- One pinion is wanted for three small servo motors in a robot arm, 1200 a year.
- Motor shaft: 11 mm, with a 4 mm parallel key; its keyed end is 12.5 mm long and starts at a 16 mm shoulder, the datum. An M5 end screw clamps through a washer 15 mm across and 2 mm thick.
- First mating wheel: module 1, 20° pressure angle, 120 teeth, centre distance 72 mm, teeth from 1 to 11 mm off the datum.
- The two other wheels: module 1, 30 teeth, centre distance 27 mm, teeth from 5.5 to 15.5 mm off the datum.
- Torque 0.9 N m rated and 2.7 N m peak, reversing, at up to 5000 rpm.
- Little backlash, as the arm has to position finely.
- It runs in oil.

Both centre distances lead to the same gear: 2 x 72 - 120 = 24 teeth, and 2 x 27 - 30 = 24. The face is 15 mm wide because the wheels sit at different depths. That covers the first wheel fully and 9.5 of the other wheels' 10 mm.

The peak tooth force is 2.7 / 0.012 = 225 N, which gives a root stress of 2.9 x 225 / 9.5 = 69 MPa. Strength is ample, so 16MnCr5 is case-hardened for wear at 5000 rpm. The blank is turned, broached and hobbed, then hardened and ground. The teeth are cut 0.015 mm thin, to leave a small, known play.

Between keyway corner and tooth root 3.2 mm of steel remain. There is no hub. At 15 mm the pinion stands 2.5 mm beyond the shaft's end, so the washer clamps it against the shoulder.

The part in FreeCAD (millimetres):

```python
"""Wrist motor pinion."""

import math
import FreeCAD as App
import Part
from FreeCAD import Vector

LEAD = 0.5

# the same on all three motors
module = 1
teeth = 24
width = 15
bore = 11
key_width, sunk = 4, 2.5  # DIN 6885 by shaft: width, depth in the shaft
backlash = 0.015 * module
roof = bore / 2 + key_width - sunk + 0.3


def polar(radius, angle):
    return Vector(radius * math.cos(math.radians(angle)), radius * math.sin(math.radians(angle)), 0)


def teeth_outline():
    """Involute teeth round the pitch circle; one stands on +x."""
    pitch, pressure = module * teeth / 2, math.radians(20)
    base, root, top = pitch * math.cos(pressure), pitch - 1.25 * module, pitch + module

    def half_gap(radius):
        roll = math.acos(min(base / radius, 1))
        return math.degrees((math.pi * module / 2 + backlash) / (2 * pitch) - math.tan(pressure) + pressure + math.tan(roll) - roll)

    foot, edges = max(root + 0.25 * module, base), []
    flank = [(root, 0.7 * half_gap(foot))] + [(r, half_gap(r)) for r in (foot, (2 * foot + top) / 3, top)]
    for k in range(teeth):
        middle = (k + 0.5) * 360 / teeth
        right = [polar(r, middle - a) for r, a in flank]
        left = [polar(r, middle + a) for r, a in flank]
        following = polar(top, middle + 360 / teeth - flank[3][1])
        edges += [
            Part.Arc(right[3], right[2], right[1]).toShape(),
            Part.LineSegment(right[1], right[0]).toShape(),
            Part.LineSegment(right[0], left[0]).toShape(),
            Part.LineSegment(left[0], left[1]).toShape(),
            Part.Arc(left[1], left[2], left[3]).toShape(),
            Part.LineSegment(left[3], following).toShape(),
        ]
    return Part.Face(Part.Wire(edges))


gear = teeth_outline().extrude(Vector(0, 0, width))

mouth = bore / 2 + LEAD
section = [(0, 0), (mouth, 0), (bore / 2, LEAD), (bore / 2, width - LEAD), (mouth, width), (0, width), (0, 0)]
profile = Part.Face(Part.makePolygon([Vector(r, 0, z) for r, z in section]))
gear = gear.cut(profile.revolve(Vector(0, 0, 0), Vector(0, 0, 1), 360))

keyway = Part.makeBox(roof, key_width, width, Vector(0, -key_width / 2, 0))
result = gear.cut(keyway)
Part.show(result)
```
